This part holds the shape of a drone's outer wing behind the spar, at a station where the chord is 283 mm. Positions are from the leading edge and the chord line. The spar's rear face is at 98.4 mm. A 4 x 8 mm stringer, upright under the upper skin, crosses at 150 mm. A servo lead runs through the wing along a line 184 mm aft and 7 mm up, where the wing's root has an 11 mm hole for it.

The section is 27.7 mm above the line at 93 mm and 14.9 mm at 213 mm, then runs straight to a 1.8 mm trailing edge. Underneath it is nearly flat, 2.7 mm below the line at 213 mm. Skins are 0.9 mm. Neighbouring ribs are 200 and 175 mm away, which gives this one about 30 N of air load. Build rate: 300 a year.

Thirty newtons along the edges of a flat part asks for little strength, only a true outline and a glue edge. Sealed 4 mm plywood, laser-cut, gives both, and the same rib serves left and right.

It runs from the spar to 16 mm short of the trailing edge, where only about 3 mm of height is left between the skins. The outline lies 0.15 mm inside them for the glue.

The stringer drops into a notch 4.3 mm wide and 8.15 mm deep from above, so it passes unbroken and is bonded on three sides. An 11 mm hole continues the lead's way from the root. A 17 mm hole just behind the spar, where the rib is tallest, saves weight.

The model, in build123d:

```python
"""Wing middle rib, drawn flat: x runs aft from the leading edge of the wing's root, 25.8 mm ahead of the leading edge at this rib, and y up from the chord line."""

import math
from functools import cache
from typing import NamedTuple
from build123d import *

SKIN = 0.9
BOND = 0.15
PLY = 4
THICK_PLY = 6
HARD_PLY = 12
BOOM_Y, BOOM_HALF = 510, 30


class Foil(NamedTuple):
    """A wing section. Each side is a crest (place and height as shares of the chord) that runs out in a straight wedge of that slope."""
    upper: tuple
    lower: tuple
    wedge: float
    flap: float  # chord of the control surface


class Panel(NamedTuple):
    """A flying surface: x aft from its root's leading edge, y along the span, z toward the hinged skin."""
    foil: Foil
    root: float
    tip: float
    sweep: float
    span: float
    spar: float  # share of the chord
    web: float  # the spar's thickness
    cap: float  # of the carbon strips on the web's edges


SPAN = 3500
ROOT_CHORD = 325
NOSE_RADIUS = 0.016  # the least, as a share of the chord
WING_FOIL = Foil((0.33, 0.098, 0.2), (0.17, 0.029, 0.025), 70, 55)
TAIL_FOIL = Foil((0.33, 0.057, 0.11), (0.33, 0.057, 0.11), 55, 38)
CENTRE = Panel(WING_FOIL, ROOT_CHORD, ROOT_CHORD, 0, BOOM_Y - BOOM_HALF, 0.33, 10, 4)
OUTER = Panel(WING_FOIL, ROOT_CHORD, 198, 78, SPAN / 2 - BOOM_Y - BOOM_HALF, 0.33, 10, 2)
TAIL_CHORD = 178
FIN = Panel(TAIL_FOIL, 197, TAIL_CHORD, 105, 200, 0.13, 4, 0)
TORQUE_AT = (131, 11.7)
TORQUE_D = 32
LEAD_WAY_AT = (210, 7)
LEAD_WAY_D = 11
WING_BOLT_Y = 45
MOUNT_RIB = 24
OUTER_RIB_Y = (200, 400, 1136)
AILERON_RIB_Y = (575, 980)
STRINGER = (4, 8)
STRINGER_SHARE = 0.53
AILERON_FROM, AILERON_TO, AILERON_HORN = 410, 1130, 772
HINGE_GAP = 1.5
REAR_SPAR = 6


def edge_and_chord(panel, y):
    return panel.sweep * y / panel.span, panel.root + (panel.tip - panel.root) * y / panel.span


def trailing_sweep(panel):
    return math.atan2(panel.sweep + panel.tip - panel.root, panel.span)


def foil_side(panel, y, side, wall, nose=0.0):
    """One side of a panel's section, from the leading edge aft, a wall inside the skin; nose draws the leading edge forward."""
    edge, chord = edge_and_chord(panel, y)
    place, height, slope = panel.foil.upper if side > 0 else panel.foil.lower
    crest, high, slope, wedge = place * chord, height * chord, slope * math.cos(trailing_sweep(panel)), chord - panel.foil.wedge
    foot, run = SKIN + slope * panel.foil.wedge, wedge - crest
    front = Edge.make_bezier((-nose, 0), (-nose, 0.52 * high), (min(0.4 * crest, 0.4 * high ** 2 / (NOSE_RADIUS * chord)), high), (crest, high))
    back = Edge.make_bezier((crest, high), (crest + 0.35 * run, high), (wedge - 0.3 * run, foot + 0.3 * run * slope), (wedge, foot))
    spots = [(front, k / 10) for k in range(10)] + [(back, k / 8) for k in range(9)]
    points = [e @ t + (e % t).rotate(Axis.Z, -90) * wall for e, t in ((e, t ** 2 if e is front else t) for e, t in spots)]
    points = [Vector(edge + p.X, side * p.Y) for p in points]
    steps = [place * t ** 2 if e is front else place + (0.72 - place) * t for e, t in spots]
    ways = [Vector(0, side) * front.length / place, Vector(1, -side * slope).normalized() * back.length / (0.72 - place)]
    tail = [(edge + chord - max(wall, (wall * math.hypot(1, slope) - SKIN) / slope), 0)] if wall else [(edge + chord, side * SKIN)]
    return [Edge.make_spline(points, ways, parameters=steps, scale=False), Edge.make_line(points[-1], tail[0])]


def foil(panel, y, wall=0.0, nose=0.0):
    """A panel's section at y, drawn flat: aft and up."""
    upper, lower = foil_side(panel, y, 1, wall, nose), foil_side(panel, y, -1, wall, nose)
    a, b = upper[-1] @ 1, lower[-1] @ 1
    return facing_up(Face(Wire(upper + ([Edge.make_line(a, b)] if (a - b).length > 0.01 else []) + lower[::-1])))


def facing_up(face):
    return face if face.normal_at().Z > 0 else -face


def height(panel, x, y, side, wall=0.0):
    """z of a panel's upper or lower skin."""
    return next(p.Y for e in foil_side(panel, y, side, wall) for p in e.find_intersection_points(Axis((x, 0, 0), (0, side, 0))))


def band(x0=-3000, x1=3000, y0=-3000, y1=3000, radius=0):
    face = Face(Wire.make_polygon([(x0, y0), (x1, y0), (x1, y1), (x0, y1)]))
    return face.fillet_2d(radius, face.vertices()) if radius else face


def plate(sketch, thickness):
    with BuildPart() as part:
        extrude(sketch, thickness, dir=(0, 0, 1))
    return part.part


def spar_x(panel, y):
    edge, chord = edge_and_chord(panel, y)
    return edge + panel.spar * chord


STRINGERS = {CENTRE: (WING_BOLT_Y + MOUNT_RIB / 2 + 0.5, CENTRE.span - HARD_PLY - 0.5), OUTER: (THICK_PLY + 0.5, AILERON_RIB_Y[1] + PLY)}


def stringer_top(panel, y):
    """The middle of a stringer's bevelled edge at y."""
    ends = []
    for station in STRINGERS[panel]:
        edge, chord = edge_and_chord(panel, station)
        x = edge + STRINGER_SHARE * chord
        ends.append(Vector(x, station, height(panel, x, station, 1, SKIN + BOND)))
    return ends[0] + (ends[1] - ends[0]) * ((y - ends[0].Y) / (ends[1].Y - ends[0].Y))


def rib_wall(panel):
    """A square-edged rib clears a swept skin by a little more than the glue line."""
    return SKIN + BOND + 0.15 * (panel is FIN)


def rib_outline(panel, y, start=None, end=None):
    edge, chord = edge_and_chord(panel, y)
    return foil(panel, y, rib_wall(panel)) & band(start or edge + (8 if panel is FIN else 3), end or edge + chord - 16)


TORQUE_SEAT = (TORQUE_AT, TORQUE_D + 0.2)
LEAD_WAY = (LEAD_WAY_AT, LEAD_WAY_D)


def rib_plate(outline, thickness, holes=(), cuts=()):
    with BuildSketch() as rib:
        add(outline)
        for at, diameter in holes:
            with Locations(at):
                Circle(diameter / 2, mode=Mode.SUBTRACT)
        for cut in cuts:
            add(cut, mode=Mode.SUBTRACT)
    return plate(rib.sketch, thickness)


def lightening(x, z, length, high):
    with BuildSketch() as slot:
        with Locations((x, z)):
            SlotOverall(length, high)
    return slot.sketch


def rear_rib(panel, y):
    edge, chord = edge_and_chord(panel, y)
    top, half = stringer_top(panel, y), STRINGER[0] / 2 + BOND
    cuts = [band(top.X - half, top.X + half, top.Z - STRINGER[1] - BOND)] if y < STRINGERS[panel][1] else []
    if panel is CENTRE:
        end, holes, cuts = None, [TORQUE_SEAT], cuts + [lightening(208, 9, 50, 12)]
    else:
        end = edge + chord - (panel.foil.flap + HINGE_GAP / 2 + REAR_SPAR) / math.cos(trailing_sweep(panel)) - BOND if AILERON_FROM < y < AILERON_TO else None
        holes = [((edge + 0.43 * chord, 0.035 * chord), 0.06 * chord)] + [LEAD_WAY] * (y < AILERON_HORN)
    return rib_plate(rib_outline(panel, y, spar_x(panel, y) + panel.web / 2 + 0.1, end), PLY, holes, cuts)


@cache
def make_wing_middle_rib():
    return rear_rib(OUTER, OUTER_RIB_Y[1])


result = make_wing_middle_rib()
```
